This part bolts a 750 W servo motor to its machine and holds the front shaft bearing. Distances run rearward from the mounting face.

- Machine: pilot 60 h7, 3 mm forward; four M6 bolts on a 100 mm circle, on the diagonals.
- Bearing: 42 mm outside, 12 mm wide (0.12 less at worst), front face at 3. A plate behind clamps its outer ring, with four M3 screws on a 54 mm circle, on the flats' normals.
- Shaft: 20 mm. A circlip turns with it just ahead of the bearing, lugs to 13.7 mm radius.
- Housing: front face at 11, bore 73, 79 mm across flats. Four M4 cap screws enter from the front at (35.5, 21.8) and its quarter turns; their heads stay below the mounting face.
- Load: 502 N radial at the bearing, 147 N axial, 7.1 N m.
- Most of 95 W of heat leaves here.
- Within 95 mm square; 20,000 a year.

Bearing seat, pilot and housing register must share one axis, and heat must cross the part, so I want one piece of aluminium. At 20,000 a year that is an A380 die casting with 0.5 mm of stock on the faces that are turned.

The plate is 85 mm square and 9 mm thick, with a 2 mm step in the housing's outline behind it. Pockets from the rear leave a 3.5 mm floor, a bearing boss with over 3 mm of wall, and ribs from the boss to the screw columns and to the register. The register is four arcs, which centre as well as a full ring and let the pockets run out between them.

The boss ends at 14.75, so the bearing stands 0.25 mm proud. Even a ring that is 0.12 mm narrow is still clamped. A relief 37.5 mm across clears the circlip's lugs. The M4 heads sit in sinks 4.5 mm deep, 0.5 mm under the face. A 23 mm throat leaves 1.5 mm round the shaft.

The part in build123d (millimetres):

```python
"""Front flange."""

import functools
from math import atan2, cos, degrees, hypot, radians, sin, sqrt, tan
from build123d import *

BODY, LOBE_R, LOBE_SIDE, FLUTE_R = 79, 4, 21.8, 10
LOBE_OUT = BODY / 2 - LOBE_R
TIE_HOLES = [(LOBE_OUT, LOBE_SIDE), (-LOBE_SIDE, LOBE_OUT), (-LOBE_OUT, -LOBE_SIDE), (LOBE_SIDE, -LOBE_OUT)]
CLEAR = {2: 2.4, 2.2: 2.5, 3: 3.4, 4: 4.5}  # clearance holes
PITCH = {2: 0.4, 3: 0.5, 4: 0.7}
LEAD_IN = 0.4
SLIP = 0.02  # play of a register (H7/g6), off the spigot
STOCK, CAST_OUT, CAST_IN, CAST_ROOT = 0.5, 1.5, 3, 0.8  # die castings: machining stock, draft outside and inside, fillet
FLANGE, FLANGE_T, FLANGE_R = 85, 9, 5
PILOT_D, PILOT_H = 60, 3
MOUNT_PCD, MOUNT_D = 100, 6.6
RECESS_D, THROAT_D, THROAT_END = 31, 23, 1.2
SINK_D, SINK_DEPTH = 8.8, 4.5
SPIGOT_L, SPIGOT_BORE = 2.5, 70
FLANGE_FLOOR, FRONT_BOSS_D, RELIEF_D, FLANGE_LAND, SPIGOT_HALF = 3.5, 50, 37.5, 1.3, 8
RETAINER_PCD, RETAINER_ANGLES, SCREW_BOSS_D, CAST_RIB = 54, (0, 90, 180, 270), 7.5, 2.5
RETAINER_TAP = 8
HOUSING_AT = 11
FRONT_BORE = 73
FRONT_BEARING, FRONT_AT = (20, 42, 12, 27), 3
FRONT_END = FRONT_AT + FRONT_BEARING[2]
FRONT_BOSS_END = FRONT_END - 0.25  # even a ring that is 0.12 narrow stands proud, so that the retainer clamps it


def polar(r, angle):
    return r * cos(radians(angle)), r * sin(radians(angle))


def slope(angle):
    return tan(radians(angle))


def outline(corners):
    """A face from corners (x, y) or (x, y, radius)."""
    if sum(a[0] * b[1] - a[1] * b[0] for a, b in zip(corners, [*corners[1:], corners[0]])) < 0:
        corners = corners[::-1]
    with BuildSketch() as sketch:
        with BuildLine():
            Polyline(*[c[:2] for c in corners], close=True)
        make_face()
        for x, y, radius in (c for c in corners if len(c) > 2):
            fillet(sketch.vertices().sort_by_distance((x, y, 0))[0], radius)
    return sketch.face()


def half_section(corners):
    """Corners (r, z), to be revolved about Z."""
    return Plane.XZ * outline(corners)


def tapered(face, z0, z1, draft):
    """A face of the XY plane drawn from z0 to z1, narrowing by the draft."""
    face = face if (face.normal_at().Z > 0) == (z1 > z0) else -face
    return Solid.extrude_taper(Pos(0, 0, z0) * face, (0, 0, z1 - z0), draft)


def pin(d, z0, z1, draft):
    """A round boss or core pin: d across at z0, narrowing toward z1."""
    return Solid.make_cone(d / 2, d / 2 - abs(z1 - z0) * slope(draft), abs(z1 - z0), Plane((0, 0, z0), z_dir=(0, 0, z1 - z0)))


def rod(d, z0, z1):
    return Solid.make_cylinder(d / 2, abs(z1 - z0), Plane.XY.offset(min(z0, z1)))


def block_face(x0, x1, y0, y1, radius):
    return outline([(x0, y0, radius), (x1, y0, radius), (x1, y1, radius), (x0, y1, radius)])


def drill_depth(d, thread_l):
    return thread_l + 3 * PITCH[d]


def tapped(d, thread_l):
    """A blind tapped hole from z = 0 down."""
    r, deep = (d - PITCH[d]) / 2, drill_depth(d, thread_l)
    return Solid.revolve(half_section([(0, 0), (d / 2, 0), (d / 2, -thread_l), (r, -thread_l), (r, -deep), (0, -deep - r / slope(70))]), 360, Axis.Z)


def flute_centre():
    return (LOBE_OUT + LOBE_SIDE) / 2 + sqrt(((FLUTE_R + LOBE_R) ** 2 - (LOBE_OUT - LOBE_SIDE) ** 2 / 2) / 2)


def body_outline(inset=0):
    """The outline that the flange's step shares with the housing."""
    lobe, flute, half = Vector(LOBE_OUT, LOBE_SIDE), Vector(1, 1) * flute_centre(), BODY / 2 - inset
    x, y, _ = lobe + (flute - lobe).normalized() * (LOBE_R - inset)
    with BuildLine() as corner:
        Line((half, -LOBE_SIDE), (half, LOBE_SIDE))
        RadiusArc((half, LOBE_SIDE), (x, y), inset - LOBE_R)
        RadiusArc((x, y), (y, x), FLUTE_R + inset)
        RadiusArc((y, x), (LOBE_SIDE, half), inset - LOBE_R)
    return Face(Wire([edge.rotate(Axis.Z, 90 * k) for k in range(4) for edge in corner.edges()]))


MOUNT_HOLES = [polar(MOUNT_PCD / 2, 45 + 90 * k) for k in range(4)]
RETAINER_HOLES = [polar(RETAINER_PCD / 2, a) for a in RETAINER_ANGLES]
FRONT_SPIGOT_D = FRONT_BORE - SLIP


def cast_rib(r0, r1, z0, z1):
    return tapered(block_face(r0, r1, -CAST_RIB / 2 - 0.4, CAST_RIB / 2 + 0.4, 1), z0, z1, CAST_IN)


def flange_pockets(top):
    """One quarter: they follow the outline, and leave bearing boss, screw columns, ribs and arcs of the spigot."""
    fall = (top - FLANGE_FLOOR) * slope(CAST_IN)
    with BuildPart() as arcs:
        with PolarLocations(0, 2, angular_range=180):
            add(tapered(block_face(-BODY, BODY, -SPIGOT_HALF, SPIGOT_HALF, 1), FLANGE_FLOOR, top, CAST_IN))
        add(pin(SPIGOT_BORE + 0.2, top, FLANGE_FLOOR, CAST_IN), mode=Mode.SUBTRACT)
    with BuildPart() as pockets:
        add(tapered(body_outline(FLANGE_LAND - (top - HOUSING_AT) * slope(CAST_IN)), top, FLANGE_FLOOR, CAST_IN))
        add([arcs.part, pin(FRONT_BOSS_D - fall / 2, FLANGE_FLOOR, top, CAST_IN)], mode=Mode.SUBTRACT)
        with Locations(*TIE_HOLES):
            add(pin(SINK_D + 2.4, FLANGE_FLOOR, HOUSING_AT + STOCK, 2 * CAST_IN), mode=Mode.SUBTRACT)
        with Locations(*RETAINER_HOLES):
            add(pin(SCREW_BOSS_D + 0.9, FLANGE_FLOOR, top, CAST_IN), mode=Mode.SUBTRACT)
        for angle, end in ((0, SPIGOT_BORE / 2 + 1.5), (degrees(atan2(LOBE_SIDE, LOBE_OUT)), hypot(LOBE_SIDE, LOBE_OUT) - 3)):
            with PolarLocations(0, 4, angle):
                add(cast_rib(FRONT_BOSS_D / 2 - 2, end, FLANGE_FLOOR - 1, FLANGE_T), mode=Mode.SUBTRACT)
        Box(BODY, BODY, BODY, align=(Align.MIN, Align.MAX, Align.MIN), mode=Mode.INTERSECT)
        fillet(pockets.edges().group_by(Axis.Z)[0], CAST_ROOT)
    return pockets.part


@functools.cache
def flange_casting():
    top, boss_top, lean = HOUSING_AT + SPIGOT_L + STOCK, FRONT_BOSS_END + STOCK, slope(CAST_IN)
    seat, throat, nose = FRONT_BEARING[1] / 2 - 0.3, THROAT_D / 2 - STOCK, -PILOT_H - STOCK
    with BuildPart() as casting:
        add(tapered(block_face(-FLANGE / 2, FLANGE / 2, -FLANGE / 2, FLANGE / 2, FLANGE_R), -STOCK, FLANGE_T, CAST_OUT))
        add(tapered(body_outline(), FLANGE_T, HOUSING_AT + STOCK, CAST_OUT))
        add(pin(FRONT_BORE + 2 * STOCK, HOUSING_AT + STOCK, top, CAST_IN))
        add(pin(PILOT_D + 2 * STOCK, -STOCK, nose, CAST_IN))
        add(rod(SPIGOT_BORE - 4, HOUSING_AT, boss_top))
        pockets = flange_pockets(boss_top)
        with PolarLocations(0, 4):
            add(pockets, mode=Mode.SUBTRACT)
        # cored bore and holes
        revolve(half_section([(0, nose), (RECESS_D / 2 - 0.3, nose), (RECESS_D / 2 - 0.7, -STOCK), (throat, -STOCK), (throat + 0.2, THROAT_END + STOCK),
                              (RELIEF_D / 2 - STOCK, THROAT_END + STOCK), (RELIEF_D / 2 - 0.3, FRONT_AT + STOCK),
                              (seat - (boss_top - FRONT_AT) * lean * 0.7, FRONT_AT + STOCK), (seat, boss_top), (0, boss_top)]), Axis.Z, mode=Mode.SUBTRACT)
        with Locations(*MOUNT_HOLES):
            add(pin(MOUNT_D - 0.4, FLANGE_T, -STOCK, CAST_IN), mode=Mode.SUBTRACT)
        with Locations(*TIE_HOLES):
            add(pin(SINK_D - 0.8, -STOCK, SINK_DEPTH - STOCK, 2 * CAST_IN), mode=Mode.SUBTRACT)
            add(pin(CLEAR[4] - 0.4, HOUSING_AT + STOCK, SINK_DEPTH - STOCK, CAST_IN + 1), mode=Mode.SUBTRACT)
    return casting.part


FLANGE_FRONT = [(FLANGE * 0.72, 0), (PILOT_D / 2 - 0.01, 0), (PILOT_D / 2 - 0.01, LEAD_IN - PILOT_H), (PILOT_D / 2 - 0.01 - LEAD_IN, -PILOT_H),
                (RECESS_D / 2 + 0.2, -PILOT_H), (RECESS_D / 2, 0.2 - PILOT_H), (RECESS_D / 2, 0), (THROAT_D / 2, 0)]
FLANGE_REAR = [(BODY * 0.6, HOUSING_AT), (FRONT_SPIGOT_D / 2, HOUSING_AT), (FRONT_SPIGOT_D / 2, HOUSING_AT + SPIGOT_L - LEAD_IN),
               (FRONT_SPIGOT_D / 2 - LEAD_IN, HOUSING_AT + SPIGOT_L), (SPIGOT_BORE / 2 - 1, HOUSING_AT + SPIGOT_L), (SPIGOT_BORE / 2 - 1, FRONT_BOSS_END)]
FLANGE_BORE = [(FRONT_BEARING[1] / 2 + LEAD_IN, FRONT_BOSS_END), (FRONT_BEARING[1] / 2, FRONT_BOSS_END - LEAD_IN), (FRONT_BEARING[1] / 2, FRONT_AT),
               (RELIEF_D / 2, FRONT_AT), (RELIEF_D / 2, THROAT_END), (THROAT_D / 2, THROAT_END)]

with BuildPart() as flange:
    add(flange_casting())
    rim, front, rear = FLANGE_FRONT[0][0], -PILOT_H - 1, FRONT_BOSS_END + 1
    revolve(half_section([(0, front), (rim, front), *FLANGE_FRONT, *FLANGE_BORE[::-1], *FLANGE_REAR[::-1], (FLANGE_REAR[0][0], rear), (0, rear)]),
            Axis.Z, mode=Mode.SUBTRACT)
    with Locations(*MOUNT_HOLES):
        add(rod(MOUNT_D, 0, FLANGE_T), mode=Mode.SUBTRACT)
    with Locations(*TIE_HOLES):
        add([rod(SINK_D, 0, SINK_DEPTH), rod(CLEAR[4], SINK_DEPTH, HOUSING_AT)], mode=Mode.SUBTRACT)
    with Locations(*[(x, y, FRONT_BOSS_END) for x, y in RETAINER_HOLES]):
        add(tapped(3, RETAINER_TAP), mode=Mode.SUBTRACT)

result = flange.part
```
